The torch lights by a spark of up to 14 kV from a conductor to one of its four jet heads. Design that conductor. Datum: the plane of the heads' front faces, and the burner's axis.

The heads are 3.7 mm across and sit 3.7 mm from the axis, 90° apart. A ceramic cup round them has a 0.9 mm hole parallel to the axis, at a radius of 6.2 mm, midway between two heads. A slot of the same width leads inward from it towards one head, its bed 2.6 mm in front of the datum. The spark must jump there and nowhere else, and the conductor must keep out of the 1.2 mm gas stream in the head's centre. Behind, the hole is carried on by an insulating tube of 0.9 mm bore. The igniter's lead is crimped on in a splice, whose socket for this part is 3.5 mm deep, with its bottom 34.2 mm behind the datum. Flame plays on the tip. 200,000 a year.

A single piece of wire can be conductor, tip and terminal at once. I use 0.8 mm stainless 304, which stands the flame and slides into the 0.9 mm hole and tube.

It has one bend. The straight leg is 37.2 mm long to the corner, so its tail fills the splice 34.2 mm behind the heads. The tip turns across and lies on the slot's bed, which fixes the gap at 2.6 mm. At about 3 kV/mm the spark needs 8 kV of the 14. The tip reaches 3.3 mm inward from the leg. That takes it over the head's metal face but ends it 1.1 mm short of the head's centre line, outside the 0.6 mm radius of the gas stream.

The bend's radius is 1.2 mm on the centre line, one and a half times the wire, which annealed stainless takes easily. Each piece uses 40 mm of wire.

The part in CadQuery (millimetres):

```python
"""Electrode.

Origin at the end of the tail, on the leg's axis: 34.2 mm behind the heads' front faces and 6.2 mm off the burner's axis.
z runs forward along the leg, x along the tip.
"""

import cadquery as cq

GRIP = 0.02
MANIFOLD_W = -2
MANIFOLD_T = 3
SOCKET_D = 2.6
NIPPLE = dict(root=(SOCKET_D + GRIP, 2.4), collar=(4, 2), tip=(2.8 + GRIP, 2.2), rim=(2.6, 0.6))
MIXER = dict(barrel=(4, 7.5), neck=(3.3, 1.7), knurl=(2.8 + GRIP, 2))
JET = dict(body=(4.6, 2.5), nose=(3.7, 1.5))
WIRE_D = 0.8
WIRE_BEND = 1.2
WIRE_W = -18
WIRE_TIP = 3.3
SPARK_GAP = 2.6


def level(steps, name=None):
    """Height of the upper end of the named step, or of the last one."""
    names = list(steps)
    return sum(steps[n][1] for n in names[:names.index(name or names[-1]) + 1])


NIPPLE_W = MANIFOLD_W + MANIFOLD_T - level(NIPPLE, "root")
MIXER_W = NIPPLE_W + level(NIPPLE, "collar")
JET_W = MIXER_W + level(MIXER, "neck")
WIRE_L = JET_W + level(JET) + SPARK_GAP + WIRE_D / 2 - WIRE_W

path = (
    cq.Workplane("XZ")
    .moveTo(0, 0)
    .lineTo(0, WIRE_L - WIRE_BEND)
    .tangentArcPoint((WIRE_BEND, WIRE_L), relative=False)
    .lineTo(WIRE_TIP, WIRE_L)
)

result = cq.Workplane("XY").circle(WIRE_D / 2).sweep(path)
```
